Upper shell of a micro servo for model aircraft. It covers the gears, holds the output bearing and carries the servo on its tray. Heights from the servo's base; x and y from the case's middle.

- Tray face at z 16.9; mounting holes 2.8 mm at y ±15.
- The shell below ends at z 16.9, 23.8 × 11.4 mm, with a locating rim 0.6 mm high, 9.56 × 21.96 mm outside, cut back at the corners.
- Four 1.2 mm thread-forming screws rise at x ±4.35, y ±10.55 to z 20.8.
- Output axis, y 6: bearing 7 × 2 mm from z 24.6, inner ring 4.8 mm; wheels of radius 4.65 up to z 22.85. A radial 1 mm pin at z 23.5, reaching 4.45, may sweep only the 180° toward +y.
- Gear axis, y 0.3: 1 mm pin up to z 25.55; wheel of radius 4.79 up to z 17.55, of 4.5 up to 20.15, pinion of 1.61 up to 23.45.
- Motor axis, y −5.4: pinion of radius 1.47 up to z 17.9.
- Arm underside at z 27.5; pushrod knock 51 N at z 31.8.
- Label sunk flush in the top, centred at y −7.1: 9.4 mm across the case, 8 mm along it, 0.2 mm thick, corner radius 1.4 mm.
- 200,000 a year.

Mounting tabs, gear cover, bearing seat and stops have to hold position to each other, so I mould them as one piece in PA6-GF30, parted at the tray face. All seats are cored from the open underside, so one mould half forms them.

The bearing seat is 6.96 mm, 0.04 mm tight, and ends under a 0.5 mm lip. The lip's 5.8 mm hole stays clear of the turning inner ring. The gear pin is pressed 2.05 mm deep into a 0.99 mm hole.

The stop faces lie 0.5 mm behind the output axis. The 1 mm pin therefore meets each one flat, exactly half a turn apart.

For a pull along the case, the knock loads one mounting screw with 51 × 14.9 / 30 = 25 N. At 3 mm from the wall, the 1.4 mm tab bends at 25 × 3 / (11.6 × 1.4² / 6) = 20 MPa, which is little for this nylon. The case screws form their threads in 0.95 mm holes in the corners, outside the gear room.

The model, in build123d:

```python
"""Top case."""

import functools
import math
from build123d import *

LENGTH, WIDTH, CORNER_R, EDGE_R, FOOT_R, DRAFT = 24, 11.6, 1.2, 0.2, 0.25, 0.6
TOP_SEAM = 16.9
LABEL_DECK = 23
TURRET_TOP = 27.1
TAB_SPAN, TAB_T, TAB_R = 35.2, 1.4, 1.6
TAB_HOLE, TAB_PITCH = 2.8, 30  # for two mounting screws beside an airframe opening of 25 x 11.9, which the plugged-in end enters first
TURRET_R, LOBE_Y, LOBE_R, LOBE_BLEND, FLAT_BLEND = 6, 0.5, 2.85, 0.8, 3
LABEL_W, LABEL_L, LABEL_R, LABEL_T, LABEL_Y = 9.4, 8, 1.4, 0.2, -7.1
COLUMN, NOTCH_H = 2.75, 0.8  # each corner holds a screw, whose head lies in a notch of the base
WALL = 1
ROOF_T = 1.3
GEAR_DECK = 16.5
LEAD_IN, EDGE_BREAK = 0.3, 0.15  # chamfers, the second where the wall bears no more
PLAY = 0.05
CLEAR = 0.15
SCREW_L = 20
SCREW_PILOT = 0.95
SCREW_INSET = 1.45
SCREW_GRID = (WIDTH - 2 * SCREW_INSET, LENGTH - 2 * SCREW_INSET, 2, 2)
MODULE = 0.3
STAGES = [(7, 31, 0.55), (8, 30, 0.5), (9, 29, 0.5), (8, 30, 0.5)]
PINION_ADDENDUM = 0.85  # the pinions' tips are cut back to a land of 0.07 or more
FACES, WHEEL_GAP = (0.8, 0.8, 1.2, 2.4), 0.3  # wheels A, B, C and the output wheel
WHEEL_CLEAR = 0.25
A_Z, B_Z, C_Z, OUT_Z = (GEAR_DECK + WHEEL_CLEAR + WHEEL_GAP * k + sum(FACES[:k]) for k in range(4))
PIN_D, PIN_L, PIN_Z, PIN_CEILING = 1, 10, 15.55, 23.5  # ISO 8734 pin of gears A and C
PIN_ROOM = 0.3  # beyond the free ends of gear pin and stop pin, which are sold up to 0.25 over length
PIN_GRIP = PIN_D - 0.01
OUT_Y, CENTRES = 6, MODULE * sum(STAGES[0][:2]) / 2
PIN_Y = OUT_Y - CENTRES
BEARING_D = 7
BEARING_W = 2
BEARING_Z = 24.6
SEAT_D = BEARING_D - 0.04
SHAFT_HOLE = 5.8
STEM_FLAT = 0.45
STOP_D = 1
STOP_L = 4
STOP_GAP = 0.2
STOP_R = STEM_FLAT + STOP_L
UP = (Align.CENTER, Align.CENTER, Align.MIN)
DOWN = (Align.CENTER, Align.CENTER, Align.MAX)
LEAN = math.tan(math.radians(DRAFT))


def level(z):
    return Plane.XY.offset(z)


def drafted(plan, start, end):
    """A plan drawn from one height to another, narrowing by the draft."""
    way = (0, 0, end - start)
    with BuildPart() as body:
        extrude(level(start) * plan, abs(end - start), dir=way)
        draft([face for face in body.faces() if abs(face.normal_at().Z) < 0.5], Plane((0, 0, start), z_dir=way), DRAFT)
    return body.part


def pinion_r(stage):
    count, _, shift = STAGES[stage]
    return MODULE * (count / 2 + shift + PINION_ADDENDUM)


def wheel_r(stage):
    _, count, shift = STAGES[stage]
    return MODULE * (count / 2 - shift + 1)


def lead_in(d, z, way, size=LEAD_IN):
    """The chamfer at the mouth of a hole at height z that runs up (way = 1) or down (-1)."""
    return Solid.make_cone(d / 2 + size, d / 2, size, Plane((0, 0, z), z_dir=(0, 0, way)))


def case_plan(length=LENGTH, corner=CORNER_R):
    with BuildSketch() as plan:
        RectangleRounded(WIDTH, length, corner)
    return plan.sketch


def room_plan(column=COLUMN):
    """The room inside each shell: the walls' inner line, round the four screw columns."""
    with BuildSketch() as plan:
        Rectangle(WIDTH - 2 * WALL, LENGTH - 2 * column)
        Rectangle(WIDTH - 2 * column, LENGTH - 2 * WALL)
        fillet(plan.vertices().sort_by_distance((0, 0, 0))[:4], 1)
        fillet([v for v in plan.vertices() if abs(abs(v.X) - WIDTH / 2 + WALL) < 0.01 or abs(abs(v.Y) - LENGTH / 2 + WALL) < 0.01], 0.4)
    return plan.sketch


def room(mouth, floor, column=COLUMN):
    """A shell's hollow, from its open end to its rounded floor"""
    with BuildPart() as hollow:
        add(drafted(room_plan(column), mouth, floor))
        fillet(hollow.edges().group_by(Axis.Z)[-1 if floor > mouth else 0], WALL / 4)
    return hollow.part


def turret():
    """The round turret and its lobe, flush with the sides and the end of the case."""
    base = LABEL_DECK - 1
    side, end = (size / 2 - (base - TOP_SEAM) * LEAN for size in (WIDTH, LENGTH))
    lobe, hub, apart = Vector(0, LOBE_Y), Vector(0, OUT_Y), OUT_Y - LOBE_Y
    along = ((LOBE_R + LOBE_BLEND) ** 2 - (TURRET_R + LOBE_BLEND) ** 2 + apart**2) / (2 * apart)
    blend = lobe + Vector(math.sqrt((LOBE_R + LOBE_BLEND) ** 2 - along**2), along)
    waist = [centre + (blend - centre).normalized() * r for centre, r in ((lobe, LOBE_R), (hub, TURRET_R))]
    flat, end_flat = (math.sqrt(TURRET_R**2 - reach**2) for reach in (side, end - OUT_Y))
    with BuildPart() as body:
        with BuildSketch(level(base)) as plan:
            with BuildLine():
                RadiusArc((0, LOBE_Y - LOBE_R), waist[0], -LOBE_R)
                RadiusArc(*waist, LOBE_BLEND)
                RadiusArc(waist[1], (side, OUT_Y - flat), -TURRET_R)
                Line((side, OUT_Y - flat), (side, OUT_Y + flat))
                RadiusArc((side, OUT_Y + flat), (end_flat, end), -TURRET_R)
                Line((end_flat, end), (0, end))
                mirror(about=Plane.YZ)
            make_face()
            fillet([v for v in plan.vertices() if v.Y > OUT_Y - flat - 0.01 and abs(v.X) > 0.01], FLAT_BLEND)
        extrude(amount=TURRET_TOP - base, dir=(0, 0, 1), taper=DRAFT)
        fillet(body.edges().group_by(Axis.Z)[-1], EDGE_R)
    return body.part


def foot_blend(body, z, length, corner):
    """The fillet round the foot of a body that rises from the deck at z; it ends at the deck's rounded edge."""
    with BuildPart() as blend:
        with Locations((0, 0, z)):
            Box(2 * WIDTH, 2 * TAB_SPAN, 2 * WALL, align=DOWN)
        add(body)
        deck = blend.faces().filter_by(Plane.XY).filter_by_position(Axis.Z, z - 0.01, z + 0.01)[0]
        fillet(deck.inner_wires()[0].edges(), FOOT_R)
        inset = EDGE_R + (z - TOP_SEAM) * LEAN + 0.02
        with BuildSketch(level(z - EDGE_R)):
            RectangleRounded(WIDTH - 2 * inset, length - 2 * inset, corner - inset)
        extrude(amount=EDGE_R + 2 * FOOT_R, mode=Mode.INTERSECT)
    return blend.part


@functools.cache
def top_skin():
    with BuildPart() as skin:
        for length, corner, height in ((TAB_SPAN, TAB_R, TAB_T), (LENGTH, CORNER_R, LABEL_DECK - TOP_SEAM)):
            add(drafted(case_plan(length, corner), TOP_SEAM, TOP_SEAM + height))
            fillet(skin.edges().group_by(Axis.Z)[-1], EDGE_R)
        add(turret())
        add(foot_blend(drafted(case_plan(), TOP_SEAM, LABEL_DECK), TOP_SEAM + TAB_T, TAB_SPAN, TAB_R))
        add(foot_blend(turret(), LABEL_DECK, LENGTH, CORNER_R))
        with Locations((0, 0, TOP_SEAM)), GridLocations(0, TAB_PITCH, 1, 2):
            Cylinder(TAB_HOLE / 2, TAB_T, align=UP, mode=Mode.SUBTRACT)
        with BuildSketch(level(LABEL_DECK)), Locations((0, LABEL_Y)):
            RectangleRounded(LABEL_W + 0.2, LABEL_L + 0.2, LABEL_R + 0.1)
        extrude(amount=-LABEL_T, mode=Mode.SUBTRACT)
    return skin.part


stop_z = OUT_Z + FACES[3] + STOP_GAP
with BuildPart() as case:
    add(top_skin())
    add(room(TOP_SEAM, LABEL_DECK - LABEL_T - ROOF_T), mode=Mode.SUBTRACT)
    for y, stage, end in ((PIN_Y, 0, B_Z + FACES[1]), (OUT_Y, 3, stop_z)):  # rooms for wheel A, and for wheel B and the output wheel
        with BuildSketch(level(TOP_SEAM)), Locations((0, y)):
            Circle(wheel_r(stage) + CLEAR + (end - TOP_SEAM) * LEAN)
        extrude(amount=end - TOP_SEAM, taper=DRAFT, mode=Mode.SUBTRACT)
    with BuildSketch(level(stop_z)):  # the stop pin sweeps half a turn between two faces
        with Locations((0, OUT_Y)):
            Circle(STOP_R + PIN_ROOM)
        split(bisect_by=Plane((0, OUT_Y - STOP_D / 2, 0), z_dir=(0, 1, 0)))
        with Locations((0, OUT_Y)):
            Circle(BEARING_D / 2 + PLAY)
    extrude(amount=BEARING_Z - stop_z, mode=Mode.SUBTRACT)
    with Locations((0, OUT_Y, stop_z)):
        add(lead_in(BEARING_D + 2 * PLAY, 0, 1, EDGE_BREAK), mode=Mode.SUBTRACT)
    with BuildSketch(level(C_Z + FACES[2])), Locations((0, PIN_Y + 0.7)):  # room for pinion C
        across = 2 * (pinion_r(3) + CLEAR + (PIN_CEILING - C_Z - FACES[2]) * LEAN)
        SlotOverall(across + 1.4, across, rotation=90)
    extrude(amount=PIN_CEILING - C_Z - FACES[2], taper=DRAFT, mode=Mode.SUBTRACT)
    with Locations((0, OUT_Y, BEARING_Z)):  # bearing seat under a lip; the shaft's shoulder shuts the bearing in
        Cylinder(SEAT_D / 2, BEARING_W, align=UP, mode=Mode.SUBTRACT)
        Cylinder(SHAFT_HOLE / 2, TURRET_TOP - BEARING_Z, align=UP, mode=Mode.SUBTRACT)
        add(lead_in(SEAT_D, 0, 1, PLAY), mode=Mode.SUBTRACT)
    with Locations((0, PIN_Y, PIN_CEILING)):  # the pin is pressed to the floor of its hole
        Cylinder(PIN_GRIP / 2, PIN_Z + PIN_L - PIN_CEILING, align=UP, mode=Mode.SUBTRACT)
        add(lead_in(PIN_GRIP, 0, 1), mode=Mode.SUBTRACT)
    with Locations((0, 0, TOP_SEAM)), GridLocations(*SCREW_GRID):
        Cylinder(SCREW_PILOT / 2, NOTCH_H + SCREW_L + 0.8 - TOP_SEAM, align=UP, mode=Mode.SUBTRACT)
        add(lead_in(SCREW_PILOT, 0, 1), mode=Mode.SUBTRACT)

result = case.part
```
